- Holds two spring contacts that press sideways on a drone's leg to charge its battery.
- Seat (datum: its centre): a flat insulating strip, 17 mm wide, on a moving bar. M3 threads at ±19 mm along it. Two wire holes of 4.5 mm at ±5 mm, 2 mm behind the middle.
- Leg: 16 mm wide, opposite the block's centre. It must be touched 3.5 mm above the seat.
- Contacts: bought pins with a knurled 4 mm body that reaches 6 mm behind a flange. 6 A each; a wire is soldered to the tail.
- Electrical: 13 V, 6 A in total, unattended, so the material must not feed a flame.
- Load: up to 80 N against the contacts if the drive stalls with only this bar pushing.
- Need: 4,800 a year.

With nobody there to notice a hot joint, I start from a flame-retardant grade: V0 polycarbonate, which is also stiff enough to hold a pressed pin.

The block is a small cap, 30 x 15 x 7.5 mm, open below. Its 26 x 10 x 5.5 mm pocket covers both wire holes and hides the solder joints. The pocket is set back 0.5 mm, so the front wall is 3 mm thick where the pins' knurls grip, and the rear one 2 mm. The pin flanges bear on the outside of the front wall and take the push.

The pins stand 10 mm apart, both within the 16 mm leg. Either can carry the full 6 A if the other is dirty.

A 2 mm foot, 46 mm long, takes the screws. The mould simply opens and shuts, with 1° draft. The pin holes lie across that pull, so they are drilled and reamed afterwards, which saves a slide.

The part in build123d (millimetres):

```python
"""Contact block. Holds two spring pins, which point to +Y, at the drone."""

from typing import NamedTuple
from build123d import *

DRAFT = 1
BLOCK = (30, 15, 7.5)
BLOCK_FOOT = (46, 2)
BLOCK_SCREW_X = 19
BLOCK_POCKET = (26, 10, 5.5)
BLOCK_POCKET_Y = -0.5
PIN_X = 5
PIN_Z = 3.5
PIN_D = 4
CLEAR = {3: 3.4, 4: 4.5, 5: 5.5, 6: 6.6, 8: 9}
STANDING = (Align.CENTER, Align.CENTER, Align.MIN)
DOWN = (0, -1, 0)


class Drilling(NamedTuple):
    """A hole: its mouth, direction, size and depth; tapped with a pitch, blind, reamed or countersunk."""

    at: tuple
    along: tuple
    d: float
    depth: float
    pitch: float = 0
    blind: bool = False
    reamed: bool = False
    sunk: float = 0


def drill(holes):
    for hole in holes:
        with Locations(Plane(hole.at, z_dir=hole.along)):
            Cylinder(hole.d / 2, hole.depth, align=STANDING, mode=Mode.SUBTRACT)
            if hole.blind and hole.pitch:
                Cylinder((hole.d - hole.pitch) / 2, hole.depth + 3 * hole.pitch, align=STANDING, mode=Mode.SUBTRACT)
            elif hole.blind:
                with Locations((0, 0, hole.depth)):
                    Cone(hole.d / 2, 0, 0.3 * hole.d, align=STANDING, mode=Mode.SUBTRACT)
            if hole.sunk:
                Cone(hole.sunk / 2, hole.d / 2, (hole.sunk - hole.d) / 2, align=STANDING, mode=Mode.SUBTRACT)


BLOCK_PIN_HOLES = [Drilling((x, BLOCK[1] / 2, PIN_Z), DOWN, PIN_D, 6, reamed=True) for x in (-PIN_X, PIN_X)]


def block_pocket():
    with BuildPart() as pocket:
        with BuildSketch():
            with Locations((0, BLOCK_POCKET_Y)):
                Rectangle(*BLOCK_POCKET[:2])
        extrude(amount=BLOCK_POCKET[2], taper=DRAFT)
    return pocket.part


drilled = True

with BuildPart() as block:
    with BuildSketch():
        RectangleRounded(BLOCK_FOOT[0], BLOCK[1], 1)
    extrude(amount=BLOCK_FOOT[1])
    with BuildSketch(Plane.XY.offset(BLOCK_FOOT[1])):
        Rectangle(*BLOCK[:2])
    extrude(amount=BLOCK[2] - BLOCK_FOOT[1], taper=DRAFT)
    add(block_pocket(), mode=Mode.SUBTRACT)
    drill([Drilling((x, 0, 0), (0, 0, 1), CLEAR[3], BLOCK_FOOT[1]) for x in (-BLOCK_SCREW_X, BLOCK_SCREW_X)])
    drill(BLOCK_PIN_HOLES if drilled else ())

result = block.part
```
